Needed 40,000 times a year, two to a machine, this part closes the side of a pool robot's track so that hair, leaves and fingers stay out. The datum is the large wheel's axis, with x toward the idler's axis 332.8 mm away, and the outer face of the frame between them. The frame's wall is 2.5 mm thick, with openings 12.8 mm long and 3.65 mm high whose outer edges lie at x 96, 33.5 mm to each side of the line, and at x 244, 23.5 mm to each side. Foam fills the frame from 6.2 mm behind its outer face. The track's inside turns at 59.5 mm radius round the wheel and 36.5 mm round the idler, and its edge stands 13.5 mm out from the frame. Its inner teeth reach 3.5 mm further in, up to 9 mm out from the frame. The wheels' faces stand 9 mm out; a wheel cap 103.4 mm across turns with the large wheel, out to 16.5 mm. Only handling loads it, and it must come off by hand for cleaning.

The interfaces mirror about the line of the axes, so I keep the cover symmetric about it too. One mould then serves both sides of the machine.

It is an ASA shell, 2.4 mm thick on its face and 6 mm deep. Its edge runs at 57.4 mm radius round the wheel, about 2 mm inside the moving track. A 105.2 mm hole leaves 0.9 mm all round the wheel cap, and the faces end flush at 16.5 mm. The shell starts 10.5 mm from the frame, so it clears the wheels by 1.5 mm.

Four hooks, 12 mm wide and about 1.3 mm thick, snap behind the frame's wall with barbs of 0.8 mm. Beyond their thicker roots 12.1 mm bend freely, so the strain is at most 3 × 1.3 × 0.8/(2 × 12.1²) = 1.1 %, about what ASA stands time after time. Hooks of 2.2 mm would reach 1.8 %, which it stands only once, and would crack with use. Bending a hook takes 2200 × 12 × 1.3³ × 0.8/(4 × 12.1³) = 6.5 N, and the barbs' backs slope by 45° from the wall: with a friction of 0.3 each hook lets go at (0.3 + tan 45°)/(1 − 0.3 × tan 45°) = 1.9 times as much, about 12 N. So the cover comes off by hand; hooks of 2.2 mm with backs of 25° would hold about 220 N each. Small feet beside the hooks stand on the frame and take pushes from outside between them. Both ends overhang: a few newtons there bend the cover by 1.5 mm onto wheel or idler, which then stops it, and rubs if it is turning. Four slides in the mould free the barbs.

The model, in build123d:

```python
"""Side cover. Alike on both sides, since it is symmetric about the line of the axes. It carries no load from the track.
z = 0 is the shell's edge toward the frame, 10.5 mm out from the frame's outer face, and z points outward. PLATEAU_Y and COVER_Y count from the machine's middle."""

import math
from build123d import *

WHEEL_X, WHEEL_R = -151, 63                  # drive wheel's axis, and the radius over the track's ribs
IDLER_X, IDLER_R = 181, 40
WHEEL, IDLER = (WHEEL_X, WHEEL_R), (IDLER_X, IDLER_R)
WHEELBASE = math.dist(WHEEL, IDLER)
RIB_H = 2
BELT_T = 3
RIM = RIB_H + BELT_T                         # from the tread down to the track's inner face, as moulded; stretched on the wheels, the track runs 1.5 mm further out
PLATEAU_Y = 165
HOOKS = [(96, 33.5), (244, 23.5)]            # the hooks: x along the line of the axes, and how far they lie to each side of it
HOOK_W, HOOK_T, BARB, BARB_SLOPE = 12, 1.3, 0.8, 45    # thin hooks and sloped backs, so that the cover comes off by hand time after time
COVER_Y, COVER_H, COVER_T = 175.5, 6, 2.4
CAP_R = 51.7
WALL = 2.5


def tan(degrees):
    return math.tan(math.radians(degrees))


def polar(radius, degrees, centre=(0, 0)):
    return centre[0] + radius * math.cos(math.radians(degrees)), centre[1] + radius * math.sin(math.radians(degrees))


def peg(at, diameter, length, way=(0, 0, 1), draft=0.75):
    """A round boss or core pin that narrows along `way`."""
    plane = Plane(at, z_dir=way)
    return Solid.make_cone(diameter / 2, diameter / 2 - length * tan(draft), length, plane) if draft else Solid.make_cylinder(diameter / 2, length, plane)


def pad(x0, x1, y0, y1, z0, z1, r=0.0, draft=1.0, plane=Plane.XY):
    """A block with round corners that narrows from z0 to z1."""
    wires = []
    for z, less in ((z0, 0), (z1, abs(z1 - z0) * tan(draft))):
        a, b, c, d = min(x0, x1) + less, max(x0, x1) - less, min(y0, y1) + less, max(y0, y1) - less
        wire = Wire.make_polygon([(a, c, z), (b, c, z), (b, d, z), (a, d, z)])
        wires.append(plane * (Face(wire).fillet_2d(max(r - less, 0.3), wire.vertices()).outer_wire() if r else wire))
    return Solid.make_loft(wires, ruled=True)


def belt_outline(front, rear, z=0.0):
    """The outline round drive wheel and idler, with x along the line of their axes."""
    slope = math.degrees(math.asin((front - rear) / WHEELBASE))
    a, b, c, d = (Vector(*polar(r, way * (90 - slope), (x, 0)), z) for r, x, way in ((front, 0, 1), (front, 0, -1), (rear, WHEELBASE, -1), (rear, WHEELBASE, 1)))
    return Wire([Edge.make_three_point_arc(a, (-front, 0, z), b), Edge.make_line(b, c), Edge.make_three_point_arc(c, (WHEELBASE + rear, 0, z), d), Edge.make_line(d, a)])


def belt_body(*rows):
    """A solid through belt outlines; each row is (how far inside the track's tread, z)."""
    return Solid.make_loft([belt_outline(WHEEL_R - less, IDLER_R - less, z) for less, z in rows], ruled=True)


def both(points):
    """Each (x, y) and its twin on the other side."""
    return [(x, side * y) for x, y in points for side in (-1, 1)]


gap, catch = RIM + 0.6, PLATEAU_Y - WALL - COVER_Y - 0.1
with BuildPart() as cover:
    add(belt_body((gap, 0), (gap + 0.1, COVER_H - 1.8), (gap + 0.6, COVER_H - 0.6), (gap + 1.8, COVER_H)))
    add(belt_body((gap + 2, -1), (gap + 2.2, COVER_H - COVER_T)), mode=Mode.SUBTRACT)
    add(peg((0, 0, COVER_H + 0.1), 2 * CAP_R + 1.8, COVER_H + 1, (0, 0, -1)), mode=Mode.SUBTRACT)
    for x, y in both(HOOKS):
        way, root = math.copysign(1, y), COVER_H - COVER_T
        outline = [(-HOOK_T - 0.1, root), (-HOOK_T + 0.2, catch - 3.4), (-0.6, catch - 3.4), (BARB, catch - 1), (BARB, catch - BARB * tan(BARB_SLOPE)), (0, catch), (0, -1), (BARB, -0.3), (BARB + 0.1, root)]
        add(Solid.make_loft([Wire.make_polygon([(x + end * (HOOK_W / 2 + 0.012 * (z - catch)), y + way * u, z) for u, z in outline]) for end in (-1, 1)], ruled=True))
        add(pad(x - 8, x + 8, y - way * 9, y - way * 7.2, root, PLATEAU_Y - COVER_Y))    # stands on the frame

result = cover.part
```
